Needed: 50,000 a year of a tube end that seals against a soft metal ring in a high-purity gas union. The datum is the plane where it first touches the ring.

- Ring: annealed nickel, 11.94 mm outside, 5.59 mm hole, 0.71 mm thick. It lies loose in a 12.9 mm bore. From 2.1 mm behind the datum the bore is threaded, and the thread's crests, also on 12.9 mm, must centre this part.
- The seal must dent the ring by about 0.075 mm, all round, wherever the ring lies.
- A nut slides on from the tube end. Its flat tip pushes towards the ring from 4.8 mm behind the datum; its hole is 9.15 mm, chamfered 0.3 mm at the tip, and it reaches back to 22.3 mm.
- The far end is orbitally welded to 316L tube, 6.35 × 0.89 mm, with at least 17 mm of straight tube clear of the nut.
- Clamp force 8 kN; 359 bar up to 149 °C, 335 bar up to 204 °C, 315 bar up to 260 °C and 300 bar up to 316 °C; dry process gases or vacuum; wetted surfaces Ra 0.4 micrometres or better.

Weldability and clean gas point to 316L. Cold-drawn bar of 450 MPa yield keeps the seal harder than the nickel. It is turned, with bead and bore in one grip, then honed and electropolished.

The seal is a bead of 0.8 mm radius on a 7.85 mm circle. With ring and gland pushed fully apart in the bore, its crest stays 0.52 mm from the ring's hole. Standing 0.4 mm proud, it keeps the flat face off the ring. A 45° cone leads from the bead to the 4.57 mm bore.

The 12.65 mm collar centres the part with 0.125 mm to each side and gives the nut 43 mm² to push on, 185 MPa. The 8.9 mm shank runs 1.85 mm past the nut, so the whole 19.05 mm stub is free for the weld head. The stub's end is square. At 359, 335, 315 and 300 bar its hoop stress is 114, 106, 100 and 95 MPa, against about 115, 108, 102 and 96 MPa allowed for annealed 316L at 149, 204, 260 and 316 °C. It holds, with only 1 to 2% to spare, so the wall must not be thinned.

CAD program (build123d, mm):

```python
"""Long gland."""

from math import cos, radians, sin, sqrt, tan
from build123d import *

EDGE, ROOT_R = 0.2, 0.25  # edge break, radius in a shoulder
LONG_L = 43.2
TUBE_D, BORE_D, STUB_L = 6.35, 4.57, 19.05
SHANK_D, SHANK_EDGE = 8.9, 0.4
HEAD_D, HEAD_L = 11.4, 4.8
COLLAR_D, COLLAR_W = 12.65, 1.5
BEAD_D, BEAD_H, BEAD_R = 7.85, 0.4, 0.8
THROAT_CONE = 45  # tangent to the bead, down to the bore
BEAD_OUTER = (BEAD_D / 2 + sqrt(BEAD_R**2 - (BEAD_R - BEAD_H) ** 2), BEAD_H)
BEAD_INNER = (BEAD_D / 2 - BEAD_R * sin(radians(THROAT_CONE)), BEAD_R * (1 - cos(radians(THROAT_CONE))))
THROAT_L = BEAD_INNER[1] + (BEAD_INNER[0] - BORE_D / 2) * tan(radians(THROAT_CONE))
COLLAR_AT = HEAD_L - COLLAR_W


def rim(part, d, z):
    """The circular edge of diameter d at height z."""
    circles = part.edges().filter_by(GeomType.CIRCLE)
    return circles.filter_by(lambda e: abs(2 * e.radius - d) < 0.01 and abs(e.arc_center.Z - z) < 0.01)


length = LONG_L

shoulder = length - STUB_L
with BuildPart() as body:
    with BuildSketch(Plane.XZ):
        with BuildLine():
            ThreePointArc(BEAD_INNER, (BEAD_D / 2, 0), BEAD_OUTER)
            Polyline(
                BEAD_OUTER,
                (HEAD_D / 2, BEAD_H), (HEAD_D / 2, COLLAR_AT),
                (COLLAR_D / 2, COLLAR_AT), (COLLAR_D / 2, HEAD_L),
                (SHANK_D / 2, HEAD_L), (SHANK_D / 2, shoulder),
                (TUBE_D / 2, shoulder), (TUBE_D / 2, length),  # the weld end stays square
                (BORE_D / 2, length), (BORE_D / 2, THROAT_L),
                BEAD_INNER,
            )
        make_face()
    revolve(axis=Axis.Z)
    for d, z in (HEAD_D, BEAD_H), (COLLAR_D, COLLAR_AT), (COLLAR_D, HEAD_L):
        chamfer(rim(body, d, z), EDGE)
    chamfer(rim(body, SHANK_D, shoulder), SHANK_EDGE)
    for d, z in (HEAD_D, COLLAR_AT), (SHANK_D, HEAD_L), (TUBE_D, shoulder):
        fillet(rim(body, d, z), ROOT_R)

result = body.part
```
